On the back of a prosthetic hand the wearer presses an oval button to change grips, often without looking. You design the button cap; 300 a year.

Heights are from the circuit board's outer face; x runs along the oval toward the fingers, from its centre.
- Opening in the rigid cover: 47.1 × 17.2 mm, with round ends. Its inner ledge lies at 1.7 mm. The cap is fitted from inside and must not fall out.
- Switch at the centre: top at 1.6 mm. It closes within 0.25 mm and must not be crushed.
- Board: 10 mm along x, 29 mm across. It may serve as the stop, after 0.7 mm of travel.
- Two foam pads on the board, 10 × 2.8 mm, 5.4 mm to each side of the centre, push the cap back. They work at 2.1 mm height.
- The hand's frame reaches 1.1 mm high between x = −18.5 and −14.5.
- A pillar of the frame, 5.4 mm thick, reaches 1.4 mm high from x = −18.5 to beyond the oval's wrist end, near its centre line.
- Two bosses of the cover, 5.6 mm thick, stand on the board and take its screws, at x = 0 and 11.5 mm to each side of the centre.
- The glove's edge around the opening stands about 5 mm high.

Knocks, sweat and splashes are normal.

A finger has to find the button by touch, so the cap is crowned: it rises to 7.4 mm, well above the glove's edge. It measures 46.5 × 16.6 mm, 0.3 mm clear of the opening all round. The top is about 1 mm thick and the side wall 1.5 mm.

Four tabs reach 1 mm out under the cover's ledge and trap the cap. Their undersides stand 0.7 mm above the board, so they also end the travel. A 3 mm post over the switch ends at 3.2 mm and carries 1.5 mm of rubber, 70 Shore A. A 2 mm disc is glued on and trimmed on each hand to stand 0.1 mm over the switch, since prints vary by more than that. Of the 0.7 mm, 0.6 remains to press the switch, which closes within 0.25 mm. A bare post would thus bear on it at least 0.35 mm before the tabs reach the board, and a hard push could crush it. The rubber yields by that much instead, until the tabs land.

Two blocks inside come down to 2.1 mm and rest on the foam. Toward the wrist the wall is cut back to 3.2 mm, which leaves 1.4 mm over the frame and 1.1 mm over its pillar when pressed level.

Pressed near an end, the cap tips about the far tabs, 12.7 mm beyond the centre. The near tabs meet the board's edge, 5 mm from the centre, when the post has sunk 0.7 × 12.7 / 17.7 = 0.50 mm. A gap of 0.3 mm over the switch would leave it 0.20 mm, and it may need 0.25. The gap of 0.1 mm leaves 0.40 mm for switch and rubber, and the rubber gives less than 0.1 mm under the 1.5 N or so that closes the switch.

Toward the wrist, the end wall sinks 0.7 × 35.8 / 17.7 = 1.4 mm and clears the pillar by 0.4 mm. Cut back to only 2.6 mm, it would meet the pillar first, with the post 1.2 × 12.7 / 35.8 = 0.43 mm down. That would leave 0.13 mm under a gap of 0.3 mm, and even under 0.1 mm only 0.33 mm for switch and rubber, with nothing to spare.

Nothing seals the 0.3 mm gap round the cap, so sweat reaches the board. I ask the board's designer for a thin film, stuck down over the switch and close round it, and then for lacquer on the rest, solder joints included. In that order no lacquer creeps into the switch. The rubber is trimmed with the film on.

Crown, tabs, post and blocks would all leave a plain two-part mould without slides, but 300 a year hardly pay for one. I print the cap in PA12 powder and paint it.

The model, in CadQuery:

```python
"""Back button. A crowned cap, trapped by four tabs between cover and board; two foam pads push it back.

Z points into the hand: the board's outer face lies at z = -17.2, and heights over it run toward -Z.
"""

import math
import cadquery as cq

BUTTON_L = 46.5
BUTTON_W = 16.6
BUTTON_LEDGE, BUTTON_TRAVEL, SWITCH_H, SWITCH_GAP = -18.9, 0.7, 1.6, 0.1  # a B3U-1000P, which closes in 0.15 to 0.25 of the 0.4 left when the cap tips
POST_RUBBER = 1.5  # 70 Shore A, glued on the post and trimmed to leave the switch's gap
FOAM, FOAM_Y, FOAM_FITTED = (10, 2.8), 5.4, 2.1  # return pads of 3 mm foam, squeezed by 30 %
BUTTON_BOARD_Z = -17.2


def polar(r, angle):
    return r * math.cos(math.radians(angle)), r * math.sin(math.radians(angle))


def evened(rows, count):
    """Rows at even steps, on curves that pass the given ones without overshooting."""
    steps = [math.dist(a, b) for a, b in zip(rows, rows[1:])]
    rates = [[(v - u) / h for u, v in zip(a, b)] for a, b, h in zip(rows, rows[1:], steps)]
    slopes = [rates[0], *([2 * p * q / (p + q) if p * q > 0 else 0 for p, q in zip(a, b)] for a, b in zip(rates, rates[1:])), rates[-1]]
    out = []
    for i in range(count):
        s, k = i * sum(steps) / (count - 1), 0
        while k < len(steps) - 1 and s > steps[k]:
            s, k = s - steps[k], k + 1
        t, h = s / steps[k], steps[k]
        out.append([(1 + 2 * t) * (1 - t) ** 2 * a + t * (1 - t) ** 2 * h * p + t * t * (3 - 2 * t) * b + t * t * (t - 1) * h * q
                    for a, b, p, q in zip(rows[k], rows[k + 1], slopes[k], slopes[k + 1])])
    return out


def section(x, z0, z1=-10, mid=-16, half_width=15):
    """Four quarters of superellipses round X."""
    points = []
    for k in range(24):
        c, s = polar(1, 15 * k + 270)
        n, high = (2.4, z0 - mid) if s < 0 else (2, z1 - mid)
        reach = (abs(c) ** n + abs(s) ** n) ** (-1 / n)
        points.append(cq.Vector(x, half_width * c * reach, mid + high * abs(s) * reach))
    return cq.Wire.assembleEdges([cq.Edge.makeSpline(points, periodic=True, parameters=list(range(25)))])


def crown(t):
    """A smooth solid under the cap's crowned face, with t taken off that face."""
    rows = [(x, z + t) for x, z in ((-25, -22.3), (-20, -23.9), (-10, -24.6), (2, -24.6), (13, -23.7), (20, -22.7), (25, -21.3))]
    return cq.Workplane(obj=cq.Solid.makeLoft([section(x, z) for x, z in evened(rows, 12)]))


cap = cq.Workplane("XY", origin=(0, 0, BUTTON_LEDGE)).slot2D(BUTTON_L, BUTTON_W).extrude(-8).intersect(crown(0))
hollow = cq.Workplane("XY", origin=(0, 0, -30)).slot2D(BUTTON_L - 3, BUTTON_W - 3).extrude(12).intersect(crown(1))

post = (
    cq.Workplane("XY", origin=(0, 0, BUTTON_BOARD_Z - SWITCH_H - SWITCH_GAP - POST_RUBBER))
    .circle(3 / 2)
    .extrude(-3.4)
)
tabs = (
    cq.Workplane("XY", origin=(0, 0, BUTTON_LEDGE))
    .rarray(3.2 + 12.7, BUTTON_W - 0.4, 2, 2)
    .rect(12.7 - 3.2, 2.4)
    .extrude(BUTTON_BOARD_Z - BUTTON_TRAVEL - BUTTON_LEDGE)
)
foam_in, foam_out = FOAM_Y - FOAM[1] / 2, BUTTON_W / 2 - 1.4
foam_seats = (
    cq.Workplane("XY", origin=(0, 0, -23.6))
    .pushPoints([(0, (foam_in + foam_out) / 2), (0, -(foam_in + foam_out) / 2)])
    .rect(FOAM[0], foam_out - foam_in)
    .extrude(BUTTON_BOARD_Z - FOAM_FITTED + 23.6)
)

# clears the frame and its pillar, even tipped
relief = (
    cq.Workplane("XY")
    .box(BUTTON_L / 2 + 10.5, 2 * BUTTON_W, BUTTON_BOARD_Z - BUTTON_LEDGE + 1.5, centered=(False, True, False))
    .translate((-BUTTON_L, 0, BUTTON_LEDGE - 1.5))
)

result = cap.cut(hollow).union(post).union(tabs).union(foam_seats).cut(relief)
```
